The part takes torque from a worm reducer to a track sprocket's hub, at up to 120 rpm both ways, with 25 N m at peak. Along its axis from the inboard face of a 6004 bearing (20 mm bore, 12 mm wide), the reducer's 14 mm hollow output runs from -76.5 to -13.5 mm and the hub's 17 mm bore from 12 to 36 mm, both with 5 mm keyways; an M6 screw and washer at the hub's end must clamp hub and bearing ring together. The belt pulls with 1,500 N at 30.5 mm, the reducer holds the other end at -45 mm, a 36 mm bore surrounds the space between, and 200 are needed a year.

With the bearing's middle at 6 mm, the belt's pull puts 1,500 x 24.5 / 51 = 720 N on the reducer. Bending is worst where the 14 mm end meets the collar: 720 x 32 mm / 268 mm³ = 86 MPa. The torque adds 25,000 / (2 x 268) = 47 MPa of shear there, and together they make √(86² + 3 x 47²) = 118 MPa. C45 steel carries that, and an R2 fillet eases the step.

The shaft is turned in steps of 14, 25, 20 and 17 mm, and the bearing seat is ground. The 25 mm collar is the one shoulder that locates it; the reducer end floats. The seat is 0.5 mm shorter than the bearing and the shaft ends 0.5 mm inside the hub, so the end screw always clamps the parts and its washer never bottoms on the shaft.

A 50 mm key drives the 14 mm end, at 25 / 0.007 / (45 x 2) = 40 MPa. The hub has room for 20 mm, which makes 25 / 0.0085 / (15 x 2) = 98 MPa; the steel bears that, and so does the hub's 7075-T6 aluminium. Both keyways face the same way, so they are milled in one setting.

The model, in build123d:

```python
"""Drive shaft."""

from build123d import *

ON_BASE = (Align.CENTER, Align.CENTER, Align.MIN)
LEAD_IN = 0.5
SHEET = 2
TRACK_W = 65
TRACK_GAP = 5  # to the hull
COG_W = 20
HULL_W = 260
SIDE_Y = HULL_W / 2
WALL_Y = SIDE_Y - SHEET
TRACK_Y = SIDE_Y + TRACK_GAP + TRACK_W / 2
GROOVE_W = COG_W + 4
CORE_W, RING_T = GROOVE_W, 6
RING_FACE = CORE_W / 2 + RING_T
BOSS_OUT = RING_FACE + 3
WEB_OUT = BOSS_OUT - 4.5
WEB_T = 11
WEB_IN = WEB_OUT - WEB_T
MAIN_BEARING = (20, 42, 12)
HOUSING_FLANGE = 8
SEAT_START = 9
BEARING_Y = WALL_Y + SEAT_START
HUB_Y = BEARING_Y + MAIN_BEARING[2]
HUB_BORE = 17
HUB_L = TRACK_Y + WEB_IN - HUB_Y
KEY_W = 5
KEY_SHAFT = 3
KEY_L, REDUCER_KEY_L = 20, 50
KEYWAY_W, KEYWAY_PLAY = KEY_W - 0.02, 0.2  # P9 in the shaft; the play is along it
SHAFT_COLLAR = 25
SHAFT_FILLET = 2
SHAFT_TAP = 16
CASE_W = 56
QUILL_L = 63
QUILL_BORE = 14
REDUCER_Y = WALL_Y - HOUSING_FLANGE - CASE_W / 2
SHAFT_Y0, SHAFT_Y1 = REDUCER_Y - QUILL_L / 2 + 0.5, HUB_Y + HUB_L - 0.5
SHAFT_COLLAR_Y = REDUCER_Y + QUILL_L / 2 + SHAFT_FILLET + 0.5  # the shaft floats in the worm wheel; the 6004 alone locates it
KEY_Y = (REDUCER_Y - 1, HUB_Y + HUB_L / 2 - 0.5)
SHAFT_STEPS = [  # diameter, from, to: heights over the bearing's shoulder
    (QUILL_BORE - 0.02, SHAFT_Y0 - BEARING_Y, SHAFT_COLLAR_Y - BEARING_Y),
    (SHAFT_COLLAR, SHAFT_COLLAR_Y - BEARING_Y, 0),
    (MAIN_BEARING[0] + 0.01, 0, MAIN_BEARING[2] - 0.5),  # k5, ground
    (HUB_BORE - 0.02, MAIN_BEARING[2] - 0.5, SHAFT_Y1 - BEARING_Y)]
KEYWAYS = [  # floor, middle, length
    (QUILL_BORE / 2 - KEY_SHAFT, KEY_Y[0] - BEARING_Y, REDUCER_KEY_L + KEYWAY_PLAY),
    (HUB_BORE / 2 - KEY_SHAFT, KEY_Y[1] - BEARING_Y, KEY_L + KEYWAY_PLAY)]

with BuildPart() as shaft:
    for diameter, start, end in SHAFT_STEPS:
        with Locations((0, 0, start)):
            Cylinder(diameter / 2, end - start, align=ON_BASE)
    levels = shaft.edges().filter_by(GeomType.CIRCLE).group_by(Axis.Z)
    chamfer([levels[0][0], levels[-1][0], levels[-2].sort_by(SortBy.RADIUS)[-1]], LEAD_IN)
    fillet(shaft.edges().filter_by(GeomType.CIRCLE).group_by(Axis.Z)[2].sort_by(SortBy.RADIUS)[0], SHAFT_FILLET)
    for floor, middle, length in KEYWAYS:
        with BuildSketch(Plane.YZ.offset(floor)):
            with Locations((0, middle)):
                SlotOverall(length, KEYWAY_W, rotation=90)
        extrude(amount=KEY_W, mode=Mode.SUBTRACT)
    with Locations((0, 0, SHAFT_STEPS[-1][2])):
        Hole(6 / 2, SHAFT_TAP)

result = shaft.part
```
